At its tip, our positioner's arm carries the tilting head on two stub pins. Design the boss that holds one pin in the arm's web.

Measure from the web's inner face, outward positive, on the pin's axis.
- The web is 20 thick, with a 171 mm hole.
- The pin is 70 mm in diameter; its outer end lies at +76.
- A cap closes the outside at +80. It enters the bore by 4, and is held by eight M10 screws on a 150 circle.
- The head's bush flange turns at -5.5, and may not be touched.
- The head loads the pin with up to 200 kN, centred at -55.

The boss is welded in, and both bosses are then bored in line. Sixty a year.

The pin overhangs, so the boss must resist tipping as well as thrust. Length matters most. I use all there is: from -5, which leaves 0.5 to the bush flange, to +80 under the cap. About 78 of it grips the pin. Direct pressure is 37 MPa and tipping adds 254, so the inner edge sees some 290 MPa, which is still below the yield of S355.

The body is 180 across. That leaves 10 outside the M10 threads, which are 24 deep. For the web the boss steps down to 170, and the shoulder sets its depth and gives a seat for the weld. The 0.5 of room all round in the hole lets the two bosses be lined up first.

It is turned from hollow bar. Welding pulls the bore, so boring, facing and tapping come afterwards.

The part in CadQuery (millimetres):

```python
"""Tip boss. z = 0 is its inner end, at -5 from the web's inner face; Z points outward."""

import math
import cadquery as cq

PITCH = {4: 0.7, 5: 0.8, 6: 1, 8: 1.25, 10: 1.5, 12: 1.75, 16: 2}
CORE = {4: 3.3, 6: 5, 8: 6.8, 10: 8.5, 12: 10.2, 16: 14}
TIP_THREAD = 24
EDGE = 1  # lead-in chamfer
TILT_D = 70
TIP_BOSS_D, TIP_BOSS = 180, (500, 585)
TILT_CAP_PCD = 150
TILT_CAP_SCREWS = 8
BOSS_STEP = 5
WEB_IN = 505
WEB_T = 20


def polar(radius, angle, centre=(0, 0)):
    return centre[0] + radius * math.cos(math.radians(angle)), centre[1] + radius * math.sin(math.radians(angle))


def circle_of(pcd, count, first=0):
    return [polar(pcd / 2, first + 360 * k / count) for k in range(count)]


TIP_SCREWS = circle_of(TILT_CAP_PCD, TILT_CAP_SCREWS, 22.5)


def turned(*profile):
    """A closed profile of (radius, z) corners, revolved about Z."""
    return cq.Workplane("XZ").polyline(profile).close().revolve(360, (0, 0), (0, 1))


def blind(diameter, depth, thread=0, thread_depth=0):
    """The room of a blind hole from z = 0 down, with the drill's point and, if it is tapped, its thread."""
    mouth = [(thread / 2, 0), (thread / 2, -thread_depth), (diameter / 2, -thread_depth)] if thread else [(diameter / 2, 0)]
    return turned((0, 0), *mouth, (diameter / 2, -depth), (0, -depth - 0.3 * diameter))


def tapped(size, depth):
    return blind(CORE[size], depth + 3 * PITCH[size], size, depth)


def boss(diameter, bore, span, body):
    """Both spans are measured from the machine's middle; outside the body it is stepped down to pass its plate."""
    collar = (
        cq.Workplane("XY", origin=(0, 0, body[0] - span[0]))
        .circle(diameter / 2)
        .extrude(body[1] - body[0])
    )
    return (
        cq.Workplane("XY")
        .circle(diameter / 2 - BOSS_STEP)
        .extrude(span[1] - span[0])
        .union(collar)
        .faces(">Z")
        .workplane(origin=(0, 0, 0))
        .hole(bore)
        .faces("<Z or >Z")
        .edges()
        .chamfer(EDGE)
    )


screw = tapped(10, TIP_THREAD).val()
screws = (
    cq.Workplane("XY", origin=(0, 0, TIP_BOSS[1] - TIP_BOSS[0]))
    .pushPoints(TIP_SCREWS)
    .eachpoint(lambda loc: screw.moved(loc), useLocalCoordinates=True)
)

result = boss(TIP_BOSS_D, TILT_D, TIP_BOSS, (WEB_IN + WEB_T, TIP_BOSS[1])).cut(screws)
```
